A pool cleaner slides over the floor on a wide skirt, which keeps the suction low and carries it over steps. Design that skirt. Heights are from the pool floor, radii from the foot's axis.

- It turns freely in a groove of the foot: radius 62.5 mm, from 10.2 to 15.0 mm high. The lip below has radius 69 mm, the rib above 66.5 mm.
- The owner fits and removes it by hand, over the lower lip.
- The flooded cleaner weighs 1.2 N, acting up to 160 mm off the axis; it must not tip.
- Sand, leaves and 8 mm bits must reach the foot from all round.
- It must slide while suction holds it down, ride over ledges, take 20 N knocks and not scratch vinyl.
- Room: 480 mm across; a bumper passes 56 mm above the floor.
- Chlorinated water and sun.
- 50,000 a year.

Fitting over a 69 mm lip into a 62.5 mm groove calls for a rubbery piece. I mould it in TPU of 85 Shore A: the bore's 63 mm radius stretches by 10 per cent, then runs with 0.5 mm of play. The edge is 3.8 mm thick in the 4.8 mm groove.

From the hub the web falls as a shallow cone, 3 to 4 mm thick, to a rim 8.5 mm above the floor. Eleven V-shaped runners carry it. Their points lie at 178 mm radius, so even between two of them the support reaches 171 mm, beyond the 160 mm where the weight acts. Each V turns dirt toward gates about 17.5 mm wide; bits thicker than the gap under the rim must lift it. The 8 mm bits pass with 0.5 mm to spare; a rim at 3.5 mm would be 4.5 mm too low for them, and might push them along instead. But suction holds the disc less firmly with the higher rim, which needs a trial in a pool.

The edge is cut into 33 fins, turned up at 48 degrees, which bend one by one over a ledge. They reach 429 mm across and 37 mm high, clear of the bumper. Forty-four small holes feed a film of water underneath, so suction doesn't glue the disc down.

The model, in FreeCAD:

```python
"""Disc."""

import math
import FreeCAD as App
import Part
from FreeCAD import Vector

DRAFT = 1
SOLE_R = 69
GROOVE_Z = (10.2, 15)
FINS = 33
DISC_BORE_R, DISC_STEP_R, DISC_RIM_R, DISC_T, FIN_EDGE = 63, 108, 164, 3.4, 1.2
HUB_R, HUB_H = (67.5, 77), 2.6
NOTCH_R, NOTCH_ROUND, HEEL_R, HEEL_W, TIP_R, TIP_W = 159, 6, 194, 9.4, 217, 4.8
FIN_BEND_R, FIN_BEND_AT, FIN_ANGLE, FIN_L = 16, 184, 48, 27
HOLE_RINGS = [(86.5, 5, (1.5,)), (130, 4, (0,)), (146, 4, (1, 2))]  # radius, diameter, places in each group of three fins
DISC_LIFT, RUNNER_R, RUNNER_T, GATE_W = 8.5, (138, 178), 2.2, 20  # 8 mm bits pass under the rim

ORIGIN, AXIS_Z = Vector(0, 0, 0), Vector(0, 0, 1)


def turned(*corners):
    """A solid of revolution about Z from its corners: (radius, z)."""
    points = [Vector(r, 0, z) for r, z in corners]
    return Part.Face(Part.makePolygon(points + points[:1])).revolve(ORIGIN, AXIS_Z, 360)


def turn(point, angle):
    """A point turned about Z."""
    return App.Rotation(AXIS_Z, angle).multVec(point)


def line(start, end):
    return Part.LineSegment(start, end).toShape()


def arc(start, middle, end):
    return Part.Arc(start, middle, end).toShape()


def rounded_polygon(corners):
    """A face from its corners: (point, rounding)."""
    bends = []
    for i, (point, rounding) in enumerate(corners):
        if not rounding:
            bends.append((point,))
            continue
        back = (corners[i - 1][0] - point).normalize()
        ahead = (corners[(i + 1) % len(corners)][0] - point).normalize()
        half = back.getAngle(ahead) / 2
        reach = rounding / math.tan(half)
        middle = point + (back + ahead).normalize() * (rounding / math.sin(half) - rounding)
        bends.append((point + back * reach, middle, point + ahead * reach))
    edges = []
    for i, bend in enumerate(bends):
        edges.append(line(bends[i - 1][-1], bend[0]))
        if len(bend) == 3:
            edges.append(arc(*bend))
    return Part.Face(Part.Wire(edges))


def fin_line(above):
    """A line along a fin, above its underside: the start, middle and end of the bend, and the tip."""
    r, a = FIN_BEND_R - above, math.radians(FIN_ANGLE)
    bend = [Vector(FIN_BEND_AT + r * math.sin(t), 0, DISC_LIFT + FIN_BEND_R - r * math.cos(t)) for t in (0, a / 2, a)]
    return bend + [bend[2] + Vector(FIN_L * math.cos(a), 0, FIN_L * math.sin(a))]


def runner_outline(apex, end, w, z):
    """The outline of a V-shaped runner at height z, w to each side of its middle line."""
    def mirrored(p):
        return Vector(p.x, -p.y, p.z)

    up = Vector(0, 0, z)
    leg = (end - apex).normalize()
    side = Vector(leg.y, -leg.x, 0)
    a, b = apex + side * w + up, end + side * w + up
    c, d = end + leg * w + up, end - side * w + up
    inner = apex - Vector(w / leg.y, 0, 0) + up
    return Part.Wire([
        arc(mirrored(a), apex + Vector(w, 0, z), a),
        line(a, b),
        arc(b, c, d),
        line(d, inner),
        line(inner, mirrored(d)),
        arc(mirrored(d), mirrored(c), mirrored(b)),
        line(mirrored(b), mirrored(a)),
    ])


def make_disc():
    pitch, seat = 360 / FINS, GROOVE_Z[0] + 0.2
    under, over = fin_line(0), fin_line(DISC_T)

    apex = Vector(RUNNER_R[1], 0, 0)
    end = turn(Vector(RUNNER_R[0], 0, 0), 1.5 * pitch - math.degrees(GATE_W / 2 / RUNNER_R[0]))
    spread = seat * math.tan(math.radians(2 * DRAFT))
    runner = Part.makeLoft([runner_outline(apex, end, RUNNER_T / 2, 0),
                            runner_outline(apex, end, RUNNER_T / 2 + spread, seat)], True, True)
    runner = runner.common(turned((0, 0), (TIP_R, 0), (TIP_R, DISC_LIFT + 1), (DISC_RIM_R, DISC_LIFT + 1), (SOLE_R + 1, seat + 1), (0, seat + 1)))

    # a shallow cone, thicker in the middle, with a raised hub and its rim turned up
    corners = [(DISC_RIM_R, DISC_LIFT + DISC_T), (DISC_STEP_R + 1, seat + 2.3), (DISC_STEP_R - 1, seat + 3.1), (HUB_R[1], seat + 3.2),
               (HUB_R[0] + 1.5, seat + 3.8 + HUB_H), (HUB_R[0] + 0.2, seat + 3.8 + HUB_H), (HUB_R[0], seat + 3.8),
               (DISC_BORE_R, seat + 3.8), (DISC_BORE_R, seat), (SOLE_R + 1, seat), (DISC_RIM_R, DISC_LIFT)]
    points = [over[0]] + [Vector(r, 0, z) for r, z in corners] + [under[0]]
    tip = (under[3] + over[3]) * 0.5 + (under[3] - under[2]).normalize() * (DISC_T / 2)
    profile = Part.Wire(Part.makePolygon(points).Edges + [
        arc(*under[:3]),
        line(under[2], under[3]),
        arc(under[3], tip, over[3]),
        line(over[3], over[2]),
        arc(over[2], over[1], over[0]),
    ])
    disc = Part.Face(profile).revolve(ORIGIN, AXIS_Z, 360)

    # the rim is cut into fins
    fin = [(Vector(HEEL_R, -HEEL_W / 2, 0), 15), (Vector(TIP_R, -TIP_W / 2, 0), 0), (Vector(TIP_R, TIP_W / 2, 0), 0),
           (Vector(HEEL_R, HEEL_W / 2, 0), 15), (turn(Vector(NOTCH_R, 0, 0), pitch / 2), NOTCH_ROUND)]
    star = rounded_polygon([(turn(p, (k + 0.5) * pitch), rounding) for k in range(FINS) for p, rounding in fin])
    disc = disc.common(star.extrude(Vector(0, 0, 40))).removeSplitter()
    flanks = []
    for face in disc.Faces:
        u0, u1, v0, v1 = face.ParameterRange
        if abs(face.normalAt((u0 + u1) / 2, (v0 + v1) / 2).z) < 1e-3 and face.CenterOfMass.Length > NOTCH_R:
            flanks.append(face)
    edges = [edge for face in flanks for edge in face.Edges
             if not isinstance(edge.Curve, Part.Line) or abs(edge.Curve.Direction.z) < 0.99]
    disc = disc.makeFillet(FIN_EDGE, edges)

    # holes keep a film of water under the disc
    holes = [Part.makeCylinder(d / 2, 20, turn(Vector(radius, 0, 0), (3 * k + place) * pitch))
             for radius, d, places in HOLE_RINGS for place in places for k in range(FINS // 3)]
    disc = disc.cut(holes)
    runners = [runner.rotated(ORIGIN, AXIS_Z, (3 * k + 1.5) * pitch) for k in range(FINS // 3)]
    return disc.fuse(runners).removeSplitter()


result = make_disc()
Part.show(result)
```
